A fan's rotor and wheel, 5.7 kg together, hang on a 20 mm shaft by the floor of a steel bell, and the joint between bell and shaft must stay square and tight up to 1,860 rpm. Measured inward from the floor's inner face, the floor (4.5 mm thick, with a 30.2 mm hole) lies behind the datum, the shaft's seat of 20.035 to 20.048 mm runs from -5 to 18.5 mm, and a ball bearing's inner ring, 27 mm across, must be seated at 19 mm; that bearing sits inside a fixed tube of 42 mm bore and 52 mm outside, which begins at 14 mm. The joint takes 266 N along the shaft (150 N bearing preload, 60 N air thrust, 56 N weight), works in damp air, and is made 20,000 times a year.

Bell and shaft need a joint that can be welded on one side and pressed on the other. The hub is turned from S355, which welds readily to the bell, and its bore is reamed after welding so that distortion doesn't spoil the fit.

A 30 mm spigot passes through the floor and ends 0.5 mm proud, where it is welded from outside. The 36 mm body bears on the floor's inner face and sets the hub square. It is 12 mm long and stops 2 mm short of the fixed tube.

From there a 26 mm nose reaches 7 mm further, into the tube, to seat the bearing. Being smaller than the 27 mm inner ring, it touches nothing that stands still.

With an H7 bore the shaft is at least 0.014 mm tight. That gives about 51 MPa under the body, so it holds 51 x 754 mm² x 0.12 = 4.6 kN against 266 N. Paint protects the outside.

CAD program (FreeCAD, mm):

```python
"""Hub, about the shaft's axis z. The bell floor's inner face, the brief's datum, lies at z = -78; +z points inward."""

import FreeCAD as App
import Part
from FreeCAD import Vector

bell_floor = -78
hub_d = 36
hub_spigot = 30
hub_nose = 26
hub_top = -66
shaft_d = 20
shaft_ends = (-83, 23)
front_z = -59


def turned(*corners):
    """An outline of (r, z), revolved about z."""
    points = [Vector(r, 0, z) for r, z in corners]
    face = Part.Face(Part.makePolygon(points + points[:1]))
    return face.revolve(Vector(0, 0, 0), Vector(0, 0, 1), 360)


bore, end = shaft_d / 2, shaft_ends[0]

result = turned(
    (bore, end),
    (hub_spigot / 2, end),
    (hub_spigot / 2, bell_floor),
    (hub_d / 2, bell_floor),
    (hub_d / 2, hub_top - 1),
    (hub_d / 2 - 1, hub_top),
    (hub_nose / 2, hub_top),
    (hub_nose / 2, front_z),
    (bore + 0.5, front_z),
    (bore, front_z - 0.5),
)
Part.show(result)
```
